A folding knife's blade turns on this part, which also draws the handle together with an M3 screw from the other side. Counting upwards from the underside of its head, it passes a steel cover (5.1 mm hole, 0 to 2.8 mm, with an 8 × 1.2 mm recess below for the head), a liner bored 5.0 mm (2.8 to 4.0), the 2.9 mm blade bored 5.0 mm between two 0.5 mm washers (4.0 to 8.0), and a second liner (8.0 to 9.2) whose 5.06 mm hole has a flat 2.2 mm from the axis; a spring wire sweeps across from 9.4 mm upwards, and the screw reaches down to 6.0 mm. A hard cut with the open blade loads it sideways with 1,000 N, it works in grease and damp, the owner must be able to reset the play with one key, and the yearly need is 30,000.

The running diameter is ground to 4.97 mm, which gives the blade 0.03 mm of play. Stainless 304 heads well and stands damp, so the blank is cold headed, then drilled, tapped and flatted.

The barrel is 9.3 mm long. It comes through the second liner and stops 0.1 mm short of the sweeping wire. A flat 2.1 mm from the axis, over the last 1.7 mm, fits the liner's hole, so the barrel can't turn while the owner turns the screw.

The M3 thread is 5.5 mm deep in a 7.5 mm drilling, so the screw never bottoms. Nearly 1 mm of wall is left round it, and 0.6 mm at the flat. With 500 N at each liner, the bending moment is about 940 Nmm; over a section modulus of 10.4 mm³ that is 90 MPa.

The head, 7.7 by 1.2 mm, sits flush in its recess and has a 0.5 mm chamfer.

The part in CadQuery (millimetres):

```python
"""Pivot barrel."""

import cadquery as cq

PIVOT_HEAD_D = 7.7
PIVOT_HEAD_H = 1.2
PIVOT_CHAMFER = 0.5
PIVOT_D = 5
PIVOT_PLAY = 0.03
PIVOT_THREAD = 3
PIVOT_PITCH = 0.5
BARREL_L, BARREL_TAP, BARREL_DRILL, BARREL_LEAD = 9.3, 5.5, 7.5, 0.2  # it ends under the spring
FLAT_Y = 2.1
FLAT_L = 1.7

barrel = (
    cq.Workplane("XY")
    .circle(PIVOT_HEAD_D / 2)
    .extrude(-PIVOT_HEAD_H)
    .faces("<Z")
    .edges()
    .chamfer(PIVOT_CHAMFER)
    .faces(">Z")
    .workplane()
    .circle((PIVOT_D - PIVOT_PLAY) / 2)
    .extrude(BARREL_L)
    .faces(">Z")
    .edges()
    .chamfer(BARREL_LEAD)
    .faces(">Z")
    .workplane()
    .cboreHole(PIVOT_THREAD - PIVOT_PITCH, PIVOT_THREAD, BARREL_TAP, BARREL_DRILL)
)
flat = cq.Workplane("XY", origin=(0, FLAT_Y, BARREL_L - FLAT_L)).box(
    PIVOT_D, 1, FLAT_L, centered=(True, False, False)
)

result = barrel.cut(flat)
```
